Each track's drive shaft leaves the robot's tub through a housing on the outside of the wall. It supports the shaft and keeps wash water out.

Measure outward along the shaft from the wall's outer face. The gearmotor sits inside the wall. Its Ø32 pilot stands 3.3 mm proud of the datum, and its face has four M5 threads on a 44 mm circle, reached through the wall. The shaft is Ø20 up to 44. A 6903 bearing (17 × 30 × 7) sits from 44 to 51 and a 16 × 26 × 7 lip seal from 51 to 58. The bearing is already on the shaft when the shaft is put in from the wall side. A circlip turns with the wheel from 63 on.

The bearing carries 160 N radially at up to 133 rpm. Expect spray and grit. We need 800 a year.

All the working bores share one axis, so this is a turned part, in anodised 6061-T6. The pilot recess, bearing seat and seal seat are cut in one chucking, which keeps shaft and motor in line.

A Ø60 × 12 mm flange takes the four motor screws, which clamp wall, motor and housing together. It is bedded in sealant, so that no water creeps along the wall to the pilot's hole. A recess Ø32 × 5 mm centres the housing on the motor's pilot. From there a slim Ø34 nose runs out to 58 mm, 5 mm short of the circlip.

The bearing has to travel 44 mm down the bore. A Ø30.4 relief lets it pass freely, and only its own 7 mm width is tight, by 0.015 mm. It stops against the step to the Ø26 seal seat. The seal goes in last, from outside.

The relief leaves a 1.8 mm wall. At the flange the load bends it with 160 × 35.5 = 5.7 N m, about 4 MPa.

CAD program (CadQuery, mm):

```python
"""Axle housing."""

import cadquery as cq

CLEAR = {3: 3.4, 4: 4.5, 5: 5.5, 6: 6.6, 8: 9, 10: 11}
B6903 = (17, 30, 7, 21)
SEAT_GRIP = 0.015
HOUSING_D, HOUSING_NOSE, HOUSING_L, HOUSING_SEAT, HOUSING_PILOT, HOUSING_RELIEF, SEAL_D, SEAL_W = 60, 34, 58, 12, 5, 0.4, 26, 7
MOTOR_PILOT = 32
MOTOR_PCD = 44

d, free, step = B6903[1] - SEAT_GRIP, B6903[1] + HOUSING_RELIEF, HOUSING_L - SEAL_W

# Half section (radius, z), with its chamfers
profile = [
    (MOTOR_PILOT / 2, 0.5),
    (MOTOR_PILOT / 2 + 0.5, 0),
    (HOUSING_D / 2 - 0.5, 0),
    (HOUSING_D / 2, 0.5),
    (HOUSING_D / 2, HOUSING_SEAT - 0.5),
    (HOUSING_D / 2 - 0.5, HOUSING_SEAT),
    (HOUSING_NOSE / 2, HOUSING_SEAT),
    (HOUSING_NOSE / 2, HOUSING_L - 1),
    (HOUSING_NOSE / 2 - 1, HOUSING_L),
    (SEAL_D / 2 + 0.5, HOUSING_L),
    (SEAL_D / 2, HOUSING_L - 0.5),
    (SEAL_D / 2, step),
    (d / 2, step),
    (d / 2, step - B6903[2]),
    (free / 2, step - B6903[2] - 1),
    (free / 2, HOUSING_PILOT + 0.4),
    (free / 2 + 0.4, HOUSING_PILOT),
    (MOTOR_PILOT / 2, HOUSING_PILOT),
]
housing = cq.Workplane("XZ").polyline(profile).close().revolve(360, (0, 0, 0), (0, 1, 0))

holes = (
    cq.Workplane("XY")
    .polarArray(MOTOR_PCD / 2, 45, 360, 4)
    .circle(CLEAR[5] / 2)
    .extrude(HOUSING_SEAT)
)

result = housing.cut(holes)
```
